A low mast on the cabin roof carries radar, cameras and lights, about 30 kg with its own structure. When the boat slams, it tries to rock fore and aft. Design the brace for one side.

Put the datum at the brace's foot, on the roof's top surface. The head meets the underside of the mast's lower platform, 223 mm up and 156 mm further aft. Both surfaces are level. The roof is 3 mm aluminium plate with nothing behind it at that spot, and the platform is 6.35 mm plate.

Allow 3 g fore and aft, shared by two braces: 440 N sideways at each head. It stands in sun and salt spray. We build 24 a year.

The two given points set a brace 272 mm long that leans 35° from upright. The axial force is 440 N / sin 35° = 770 N. Over about 550 mm² of metal that is 1.4 MPa, so the thin roof decides the section and not the load.

I use 60 x 40 mm box with a 3 mm wall. Its long side lies in the plane of the lean, so the slanting cut makes a foot 73 x 40 mm. Its two long walls then cross both upright walls of the roof beam described below, where a small round tube would press mostly between them. The wall matches the roof's thickness, which makes an even weld.

The bare roof is still too weak for this foot. The brace pushes down on it with 440 N / tan 35° = 630 N. On so small a patch of plate the bending stress is 3 to 5 times 3 x 630 N / (2π x (3 mm)²), so 100 to 170 MPa, and 5052 plate yields at about 65 MPa beside a weld. So I ask the roof's designer for a beam of this same box, 1840 mm long on top and 1859 mm underneath to fit the leaning cabin sides, its 60 mm side upright, centred beneath both feet and welded to the plate there and to the cabin side at each end. Each foot stands 470 mm from its cabin side, so the beam carries 630 N x 470 mm = 296 N m, which is 34 MPa; 6061 yields at about 100 MPa beside a weld. The beam is a piece of the roof, so the model below has only the brace. The braces aren't welded on until the beam is in.

Both ends are sawn at the same 35°, so one saw setting makes both cuts. The stock is 6061-T6, welded in and painted black.

The part in build123d (millimetres):

```python
"""Mast strut. Its origin is the foot, but z runs along the brace, 35 degrees from upright; x lies in the plane of the lean."""

import math
from build123d import *

LIGHT = 3.04
STOUT = 6.35
ROOF = 2062
GUARD_TUBE = (32, 3)
ROOF_TOP = ROOF + LIGHT
PLINTH_Y = 625
MAST_TIERS = ((PLINTH_Y, 2272), (340, 2416))  # half width and height of each pair of hoops
MAST_STRUT = (60, 40, 3, 4)
MAST_STRUT_X = (2064, 2220)
MAST_DECKS = tuple(z + GUARD_TUBE[0] / 2 + STOUT for _, z in MAST_TIERS)
CUT = Mode.SUBTRACT


def tan(degrees):
    return math.tan(math.radians(degrees))


def behind(plane):
    """All that lies behind a plane."""
    return Solid.make_box(20000, 20000, 10000).moved(plane.location * Pos(-10000, -10000, -10000))


def outline(*corners, radius=0, mode=Mode.ADD):
    face = Face(Wire.make_polygon(corners))
    add(face.fillet_2d(radius, face.vertices()) if radius else face, mode=mode)


def panel(u, v, radius=0, mode=Mode.ADD):
    outline((u[0], v[0]), (u[1], v[0]), (u[1], v[1]), (u[0], v[1]), radius=radius, mode=mode)


def bar(w, h, length, wall=0, radius=0):
    """Flat bar or box section along z."""
    with BuildPart(mode=Mode.PRIVATE) as stock:
        with BuildSketch():
            panel((-w / 2, w / 2), (-h / 2, h / 2), radius)
            if wall:
                panel((wall - w / 2, w / 2 - wall), (wall - h / 2, h / 2 - wall), max(radius - wall, 0), mode=CUT)
        extrude(amount=length)
    return stock.part


def mitred(stock, start, end):
    """Stock along z, sawn at two (z, degrees) cuts that lean in x."""
    return stock & behind(Plane((0, 0, start[0]), z_dir=(tan(start[1]), 0, -1))) & behind(Plane((0, 0, end[0]), z_dir=(-tan(end[1]), 0, 1)))


MAST_STRUT_RUN = Vector(MAST_STRUT_X[1] - MAST_STRUT_X[0], 0, MAST_DECKS[0] - STOUT - ROOF_TOP)


def mast_strut_cuts():
    lean = round(MAST_STRUT_RUN.get_angle(Vector(0, 0, 1)), 2)
    return (0.02, lean), (round(MAST_STRUT_RUN.length - 0.03, 2), lean)


w, h, wall, corner = MAST_STRUT

result = mitred(bar(w, h, 500, wall, corner).moved(Pos(0, 0, -100)), *mast_strut_cuts())
```
